Rubber tracks stretch, so the end wheels of a small crawler must move outward now and then. This piece passes the push of an adjusting screw to a wheel's axle.

It lies on the flat outer face of the track frame, under the M10 bolt and 30 mm washer that clamp the axle's end. That bolt moves in a slot 11 mm wide. The M10 adjusting screw runs parallel to the slot, 16 mm out from the face, toward a fixed lug whose near face is 110 mm from the bolt. Two nuts at the lug move the screw, which itself must not turn.

- Push while setting, with the axle bolt loose: 750 N.
- In work the tight axle bolt holds the wheel.
- A socket must fit on the axle bolt.
- The track's edge is 30 mm out from the face.
- Mud and water; 2,400 a year.

Bolt and screw lie at right angles, so the piece is an angle: a foot under the axle bolt and an ear across the screw. One bend in 4 mm S235 makes it from a laser-cut blank.

The foot widens from 24 to 36 mm round its 11 mm hole, so that it bridges the slot and fully backs the washer. The ear's near face is 39 mm from the bolt. With the screw's head against it, over 30 mm stays free for the socket.

The ear stands 28 mm high, inside the track's edge. The push bends it at its root: 750 N x 12 mm over 64 mm3 is about 141 MPa, well under the 235 that S235 bears.

Its 10.5 mm hole is drilled after bending, so that the bend's error does not shift the screw. The screw's head is then welded to the ear; the weld carries the push and keeps the screw from turning.

The part in FreeCAD (millimetres):

```python
"""Tensioner. Lies under the axle's bolt; its ear, at +x, carries the tension screw."""

from math import cos, radians, sin

import FreeCAD as App
import Part
from FreeCAD import Vector

T_BEAM = 4
CLEAR = {3: 3.4, 4: 4.5, 5: 5.5, 6: 6.6, 8: 9, 10: 11}  # ISO 273 clearance holes
TENSION_X = 16
EAR_AT = 43
EAR_HOLE = 10.5


def polar(r, angle, about):
    """A point in the XZ plane."""
    return about + Vector(r * cos(radians(angle)), 0, r * sin(radians(angle)))


def strip(start, end, top, t, width):
    """A sheet along x, bent up at its end. The inside radius is t."""
    centre = Vector(end - 2 * t, -width / 2, 2 * t)

    def at(x, z):
        return Vector(x, -width / 2, z)

    outer = [polar(2 * t, a, centre) for a in (-90, -45, 0)]
    inner = [polar(t, a, centre) for a in (0, -45, -90)]
    edges = [
        Part.LineSegment(at(start, 0), outer[0]).toShape(),
        Part.Arc(*outer).toShape(),
        Part.LineSegment(outer[2], at(end, top)).toShape(),
        Part.LineSegment(at(end, top), at(end - t, top)).toShape(),
        Part.LineSegment(at(end - t, top), inner[0]).toShape(),
        Part.Arc(*inner).toShape(),
        Part.LineSegment(inner[2], at(start, t)).toShape(),
        Part.LineSegment(at(start, t), at(start, 0)).toShape(),
    ]
    return Part.Face(Part.Wire(edges)).extrude(Vector(0, width, 0))


tensioner = strip(-22, EAR_AT, TENSION_X + 12, T_BEAM, 36)

height = 2 * TENSION_X
pad = Part.makeBox(30, 36, height, Vector(-15, -18, 0))
pad = pad.makeFillet(2, [e for e in pad.Edges if e.BoundBox.ZLength > height / 2])
plan = Part.makeBox(EAR_AT + 24, 24, height, Vector(-22, -12, 0)).fuse(pad).removeSplitter()
tensioner = tensioner.common(plan)

tensioner = tensioner.cut(Part.makeCylinder(CLEAR[10] / 2, height + 2, Vector(0, 0, -1)))
tensioner = tensioner.cut(
    Part.makeCylinder(EAR_HOLE / 2, T_BEAM + 2, Vector(EAR_AT - T_BEAM - 1, 0, TENSION_X), Vector(1, 0, 0))
)

result = tensioner.removeSplitter()
Part.show(result)
```
